- Thumb button that latches a sprung flush handle and lets it go.
- Datum: the 3 mm pin it rocks on, 11.5 mm below the lock's face. "Out" is away from the handle.
- The pin's ears take up ±8.6 mm across the lock, and the pin is 22 mm long.
- The handle's tip is 1 mm out from the pin and 24 mm wide, with its underside 6.5 mm above the pin. Its ledge, 14 mm wide, runs on to 3 mm out. The ledge's top is 9.2 mm above the pin where it leaves the handle and falls away outward along the catch's arc, by 0.15 mm at 2.1 mm out and by 0.95 mm at its end.
- The latch holds 155 N upwards and must free the ledge within 4 mm of thumb travel.
- A fixed plate 3.5 mm below the pin can serve as a stop. An 8 mm coil spring stands on it, 9 mm out.
- The pocket is 24.6 mm wide and ends 16.6 mm out.
- Up to 2 mm may stand above the face.
- Outdoor weather; 100,000 a year.

The catch is the button's lower inner edge, 1.3 mm out from the pin, and covers 1.7 mm of the ledge. Rocking 11 degrees draws it off. At the grip lines, 10 to 11.4 mm out, that is 2.3 mm of travel. The handle's pull passes almost through the pin, so it hardly turns the button, and the spring keeps it shut.

Two 3 mm legs straddle the ears and leave the ledge free between them. Their toes stand on the fixed plate at rest, and their heels meet it at 14 degrees to end the stroke.

The face slopes from 0.3 mm proud at the handle to 1.6 mm at the outer end, which leads the thumb to where the press is lightest. The button is 23.9 mm wide and stops 3.4 mm short of the pocket's end, the room it rocks into. A short boss centres the spring.

It is die cast in zinc, satin chromed, with pin holes reamed 0.08 mm over the pin.

The part in CadQuery (millimetres):

```python
"""Button. Heights count from the lock's face; the pin lies at x = -30, z = -11.5, and out is towards -X."""

import math

import cadquery as cq

DRAFT = 1
RUNNING = 0.08
FLANGE_W = 36.8
CATCH_Z = -2.3
BUTTON_W, BUTTON_R, BUTTON_X, BUTTON_LOW, BUTTON_HIGH = 23.9, 1.2, (-43.2, -31.3), 0.3, 1.6
GRIP_X, GRIP_L = (-41.4, -40), 19
ROCK_X = -30
ROCK_Z = -11.5
ROCK_D = 3
ROCK = 14
CARRIER_TOP = -15
LEG_T = 3
KNEE = [(BUTTON_X[1], CATCH_Z), (BUTTON_X[1] + 0.1, -5.6), (ROCK_X + 3.6, -9)]
SPRING_X = -39
SPIGOT_D = 6.1


def block(x0, x1, width, z0, z1):
    """A rectangle from x0 to x1, extruded from z0 to z1 with draft."""
    return (
        cq.Workplane("XY", origin=((x0 + x1) / 2, 0, z0))
        .rect(x1 - x0, width)
        .extrude(z1 - z0, taper=DRAFT)
    )


def button_casting():
    x0, x1 = BUTTON_X
    slope = (BUTTON_HIGH - BUTTON_LOW) / (x1 - x0)
    face = cq.Plane(origin=(x1, 0, BUTTON_LOW), xDir=(1, 0, -slope), normal=(slope, 0, 1))
    rock = math.radians(ROCK)
    toe_x, toe_z = -7, CARRIER_TOP - ROCK_Z
    heel = (
        ROCK_X + toe_x * math.cos(rock) + toe_z * math.sin(rock),
        ROCK_Z - toe_x * math.sin(rock) + toe_z * math.cos(rock),
    )

    # Two legs, whose toes stand on the fixed plate (its top is CARRIER_TOP) at rest and whose heels end the stroke
    side = (
        cq.Workplane("XZ")
        .polyline([
            (x0 + BUTTON_R, CATCH_Z),
            heel,
            (ROCK_X + 2.4, CARRIER_TOP),
            (ROCK_X + 3.3, CARRIER_TOP),
            *KNEE[::-1],
        ])
        .close()
        .extrude(BUTTON_W, both=True)
    )
    legs = (
        block(x0, ROCK_X + 5, BUTTON_W, CATCH_Z, CARRIER_TOP)
        .cut(block(x0 - 1, ROCK_X + 6, BUTTON_W - 2 * LEG_T - 0.2, CARRIER_TOP, CATCH_Z))
        .intersect(side)
    )

    # The button, with its sloping face
    outline = cq.Sketch().rect(x1 - x0, BUTTON_W).vertices().fillet(BUTTON_R)
    button = (
        cq.Workplane("XY", origin=((x0 + x1) / 2, 0, CATCH_Z))
        .placeSketch(outline)
        .extrude(BUTTON_HIGH + 1 - CATCH_Z, taper=DRAFT)
        .cut(cq.Workplane(face).rect(60, 60).extrude(10))
        .faces(">Z")
        .edges()
        .fillet(0.8)
    )
    grips = (
        cq.Workplane(face)
        .pushPoints([(x - x1, 0) for x in GRIP_X])
        .slot2D(GRIP_L, 0.7, 90)
        .extrude(-0.3)
    )
    spigot = (
        cq.Workplane("XY", origin=(SPRING_X, 0, CATCH_Z))
        .circle((SPIGOT_D - 0.3) / 2)
        .extrude(-1.5, taper=15)
    )
    return button.cut(grips).union(legs).union(spigot)


cross_hole = (
    cq.Workplane("XZ", origin=(ROCK_X, 0, ROCK_Z))
    .circle((ROCK_D + RUNNING) / 2)
    .extrude(FLANGE_W / 2, both=True)
)

result = button_casting().cut(cross_hole)
```
